A pallet truck's ABS hood, 4 mm thick, slides rearward by its last 50 mm onto two steel pegs, one inside each side wall near the rear. Design the foot that joins hood and peg. Both sides use the same one, so 600 are needed a year.

Take the peg's axis as datum. The peg is upright, 8 mm across, and ends 26 mm above the hood's lower edge. The hood's inner face is flat there and 11 mm from the axis. The foot belongs to the hood, which must lift off freely once it has slid forward.

It has to hold the lower edge against sideways pushes, from a knee or a trolley, and stop the hood from going too far back. The person who fits the hood can't see the pegs.

A block with a slot open to the rear makes a fork that slides onto the peg. ABS bonds to the hood with solvent cement, so no screw shows outside, and bar stock needs only sawing and one milling set-up. A mould for 600 small blocks a year isn't needed.

The block is 40 long, 22 wide and 24 high. Half the width is the 11 mm from wall to peg, so the slot can run down the middle and the same foot fits both sides. The long face gives 40 × 24 mm of glued area.

The slot is 9 wide where the peg rests, which leaves half a millimetre a side, and widens to 13 at the mouth, so the peg is caught even when the hood comes in 2 mm off. Its round end stops the hood. At least 4.5 mm of plastic stays on each side of the slot.

The model, in FreeCAD:

```python
"""Hood foot."""

import math
import FreeCAD as App
import Part
from FreeCAD import Vector


def sin(angle):
    return math.sin(math.radians(angle))


def cos(angle):
    return math.cos(math.radians(angle))


def polar(radius, angle, centre=(0, 0)):
    return Vector(centre[0] + radius * cos(angle), centre[1] + radius * sin(angle), 0)


HOOD_FOOT = (40, 22, 24)
HOOD_FOOT_SLOT = (9, 13)


def hull(a, b):
    """The face wrapped round two circles (u, v, radius), b straight to the left of a."""
    angle = math.degrees(math.acos((b[2] - a[2]) / (a[0] - b[0])))
    a_start, a_end = polar(a[2], -angle, a), polar(a[2], angle, a)
    b_start, b_end = polar(b[2], angle, b), polar(b[2], -angle, b)
    edges = [
        Part.Arc(a_start, polar(a[2], 0, a), a_end).toShape(),
        Part.LineSegment(a_end, b_start).toShape(),
        Part.Arc(b_start, polar(b[2], 180, b), b_end).toShape(),
        Part.LineSegment(b_end, a_start).toShape(),
    ]
    return Part.Face(Part.Wire(edges))


foot = Part.makeBox(*HOOD_FOOT, Vector(-HOOD_FOOT[0] / 2, -HOOD_FOOT[1] / 2, 0))
slot = hull((0, 0, HOOD_FOOT_SLOT[0] / 2), (-HOOD_FOOT[0] / 2, 0, HOOD_FOOT_SLOT[1] / 2))
foot = foot.cut(slot.extrude(Vector(0, 0, HOOD_FOOT[2])))

result = foot
Part.show(result)
```
